A grinder's spindle head travels 125 mm up and down, and eight cables and hoses of 5 to 12 mm follow it in a standing loop from a fixed riser; this arm on the head holds their moving end, 48 to 126 mm to one side of the head's middle. Its datums are the head's top face, that middle and the front face of the slide behind: two M6 threads lie 14 mm before the slide, 132 and 154 mm to the side, hoses go down into the head 55 and 96 mm to the side, and the riser stands 191 mm behind the slide's face. A cover leaves 173 mm to the side and is open above the arm, the air is damp, the 10.5 mm motor cable wants a loop radius of ten diameters, and we make 40 machines a year.

The loop's radius decides where the arm stands. Right above its screws the loop would be 191 + 14 = 205 mm wide, a radius of 102 mm, less than the 105 mm that the motor cable wants. The foot therefore reaches forward, and the upright's rear face stands 60 mm before the slide: 251 mm, or a radius of 125 mm. The foot ends 2 mm short of the slide.

The upright is 42 mm wide and stands over the screws' side only. From its top a bar, 30 mm high, reaches inward to 40 mm from the middle, so the two hoses go down into the head freely beneath it. Nine slots of 4 × 10 mm at 10 mm pitch let each line be tied in its own place, and none rubs on the next as the head moves.

It is cut from 3 mm sheet and folded once, with no weld. Stainless 304, passivated, needs no paint, which the cable ties would wear through in the damp.

CAD program (OpenSCAD, mm):

```openscad
// Tow arm. x counts to the side from the head's middle, y up from the head's top face, and z back toward the slide;
// z = 0 is the upright's front face, 63 mm before the slide.

$fn = 96;
eps = 0.01;

COLUMN_X = 246;
BLOCK_H = 36;
SADDLE = [35, 347, 410];
SADDLE_BACK = COLUMN_X - BLOCK_H;
SADDLE_X = SADDLE_BACK - SADDLE[0];
WHEEL_Z = 1025;
WHEEL_H = 26;
FLANGE_H = 24;
CAP_H = 36;
NOSE_H = 100;
SEGMENT_H = 5;
FLANGE_Z = WHEEL_Z + SEGMENT_H + WHEEL_H;
SHAFT_Z = FLANGE_Z + FLANGE_H;
NOSE_Z = SHAFT_Z + 2 + CAP_H;
HEAD_Z = NOSE_Z + NOSE_H;
HEAD_H = 300;
TIE_PITCH = 10;
TOW_X = 112;
TOW_Y = 143;
TOW_W = 42;
TOW_T = 3;
TOW_SCREWS = [[161, 132], [161, 154]];
TOW_TIE = [90, 1650];
TOW_BAR = 30;
TOW_SLOTS = 9;
CLEAR_M6 = 6.6;  // ISO 273

t = TOW_T;
middle = TOW_TIE[0];
rise = TOW_TIE[1] - HEAD_Z - HEAD_H;

function across(size, middle = 0) = [middle - size / 2, middle + size / 2];

function arc(centre, r, from, to, steps = 24) =
    [for (i = [0 : steps])
        let (a = from + (to - from) * i / steps)
        centre + r * [cos(a), sin(a)]];

module block(xs, ys, zs) {
    translate([xs[0], ys[0], zs[0]])
        cube([xs[1] - xs[0], ys[1] - ys[0], zs[1] - zs[0]]);
}

// Section of a folded strip; the inside radius of the bend is one thickness.
module folded_section(depth, t) {
    centre = [2 * t, 2 * t];
    polygon(concat(
        [[0, depth]],
        arc(centre, 2 * t, 180, 270),
        [[2 * t + 1, 0], [2 * t + 1, t]],
        arc(centre, t, 270, 180),
        [[t, depth]]
    ));
}

// A flange that stands up from the sheet, its outer face on y = 0.
module fold(middle, length, depth, t) {
    translate([middle - length / 2, 0, 0])
        rotate([90, 0, 90])
            linear_extrude(length)
                folded_section(depth, t);
}

// Holes through the flange.
module drilled(points, diameter, depth) {
    for (p = points)
        translate([p[0], -eps, p[1]])
            rotate([-90, 0, 0])
                cylinder(d = diameter, h = depth + 2 * eps);
}

module tie_slots(middle, count, t) {
    for (i = [0 : count - 1])
        translate([middle[0] + (i - (count - 1) / 2) * TIE_PITCH - 2, middle[1] - 5, -eps])
            cube([4, 10, t + 2 * eps]);
}

module arm() {
    difference() {
        union() {
            block(across(TOW_W, TOW_Y), [2 * t, rise + TOW_BAR / 2], [0, t]);
            block(across(TIE_PITCH * (TOW_SLOTS + 1), middle), across(TOW_BAR, rise), [0, t]);
            fold(TOW_Y, TOW_W, SADDLE_X - TOW_X - 2, t);
        }
        drilled([for (s = TOW_SCREWS) [s[1], s[0] - TOW_X]], CLEAR_M6, t);
        tie_slots([middle, rise], TOW_SLOTS, t);
    }
}

arm();
```
